Inside a robot's sealed hull, the power converters and the control board need a carrier above the battery.
- It rests on four posts with M5 threads at x ±106, y ±100. Their tops are the datum.
- Motors lie below and reach to 2 under the datum; the lid is 35 above it.
- Free area: x ±126, between plugs, and y ±211, between the heads of the motors' flange screws.
- It carries two converters, 70 x 100, and a distribution block, 50 x 100, each with two M4 ears 114 apart, and a board of 180 x 110 with six M3 holes, at 85 pitch along and 100 across.
- Heavy cables come up from below near (0, -62) and (0, 40).
- The distribution block holds the branch fuses. They are reached through a hatch in the lid, 76 x 116 clear, centred over (-94, -84).
- The converters give off some 40 W at full load. Everything must lift out as one unit.

With 2 mm to the motors, hardly anything may hang below the sheet, and that decides the fastenings. The converters and the block stand on M4 studs pressed in flush from below, through six 4 mm holes. The board's six M3 threads are tapped straight into the sheet; at 3 mm thick that is six turns, enough for a light board.

The tray is a flat plate of 5052 aluminium, 236 x 404 x 3, laser cut. Aluminium spreads the converters' heat, and it needs no paint in a dry hull. The width leaves 8 to the plugs on each side.

The board takes one end, the converters the other, with the block beside them. Two 50 x 36 slots on the centre line let the cables through, wide enough for a lug to pass. Four 5.5 holes meet the posts, so the loaded tray is wired on the bench and held by four screws.

The slot next to the converters is centred on (0, -54), 8 nearer the board than (0, -62). At (0, -62) it would break into the converter's stud hole at (-10, -80), whose centre would lie only 0.2 from the slot's edge, and the stud would have no seat. Now 8 are left from the stud's centre to the edge, where a pressed-in M4 stud wants some 7. The flexible cable below, 7 thick, rises from its terminal at (0, -70), and straight up it would foul the slot's edge by 1.5. The wiring's designer is asked to lean it 4 towards the board on its way up, which clears the edge by 2.5.

CAD program (FreeCAD, mm):

```python
"""Tray."""

import FreeCAD as App
import Part
from FreeCAD import Vector

CLEAR = {3: 3.4, 4: 4.5, 5: 5.5, 6: 6.6, 8: 9, 10: 11, 12: 13}
STRAP_X = 118
TRAY_T = 3
TRAY_Y = 202
TRAY_POSTS = [(x, y) for x in (-106, 106) for y in (-100, 100)]
BOARD = (180, 110)
BOARD_AT = (0, 125)
BOARD_HOLES = [(s * (BOARD[0] / 2 - 5), e * (BOARD[1] / 2 - 5)) for s in (1, 0, -1) for e in (1, -1)]
CONVERTER, CONVERTERS_AT, BUS_BAR, BUS_BAR_AT = (70, 100, 24), [(-10, -137), (64, -137)], (50, 100, 20), (-75, -84)  # the branch fuses lie under the lid's hatch
TRAY_HOLES, TRAY_HOLE = [(0, 40), (0, -54)], (50, 36)  # the second keeps 8 from the centre of a converter's stud


def slot(length, width, height, at):
    """An upright slot along x, centred on a point."""
    r, h = width / 2, (length - width) / 2
    a, b, c, d = Vector(-h, -r, 0), Vector(h, -r, 0), Vector(h, r, 0), Vector(-h, r, 0)
    wire = Part.Wire([
        Part.LineSegment(a, b).toShape(),
        Part.Arc(b, Vector(h + r, 0, 0), c).toShape(),
        Part.LineSegment(c, d).toShape(),
        Part.Arc(d, Vector(-h - r, 0, 0), a).toShape(),
    ])
    return Part.Face(wire).extrude(Vector(0, 0, height)).translated(Vector(at[0], at[1], 0))


def drill(d, depth, spots):
    """A plain hole down from each location."""
    return [Part.makeCylinder(d / 2, depth, Vector(*spot), Vector(0, 0, -1)) for spot in spots]


def tap(m, depth, spots):
    """A tapped through hole down from each location."""
    return drill(m, depth, spots)


def ears(size, offset=0):
    """The two screw holes of a boxed unit, beyond the ends of its longer side."""
    reach = max(size[:2]) / 2 + 7
    return [(s * reach, offset) if size[0] > size[1] else (offset, s * reach) for s in (1, -1)]


TRAY_UNITS = [(CONVERTER, CONVERTERS_AT[0]), (CONVERTER, CONVERTERS_AT[1]), (BUS_BAR, BUS_BAR_AT)]
TRAY_EARS = [(at[0] + x, at[1] + y) for size, at in TRAY_UNITS for x, y in ears(size)]

part = Part.makeBox(2 * STRAP_X, 2 * TRAY_Y, TRAY_T, Vector(-STRAP_X, -TRAY_Y, 0))
part = part.makeFillet(10, [e for e in part.Edges if e.BoundBox.ZLength > TRAY_T / 2])

holes = drill(CLEAR[5], TRAY_T, [(x, y, TRAY_T) for x, y in TRAY_POSTS])
holes += [slot(*TRAY_HOLE, TRAY_T, at) for at in TRAY_HOLES]
holes += drill(4, TRAY_T, [(*at, TRAY_T) for at in TRAY_EARS])  # for flush studs: the flipper motors lie close below
holes += tap(3, TRAY_T, [(BOARD_AT[0] + x, BOARD_AT[1] + y, TRAY_T) for x, y in BOARD_HOLES])

result = part.cut(holes)
Part.show(result)
```
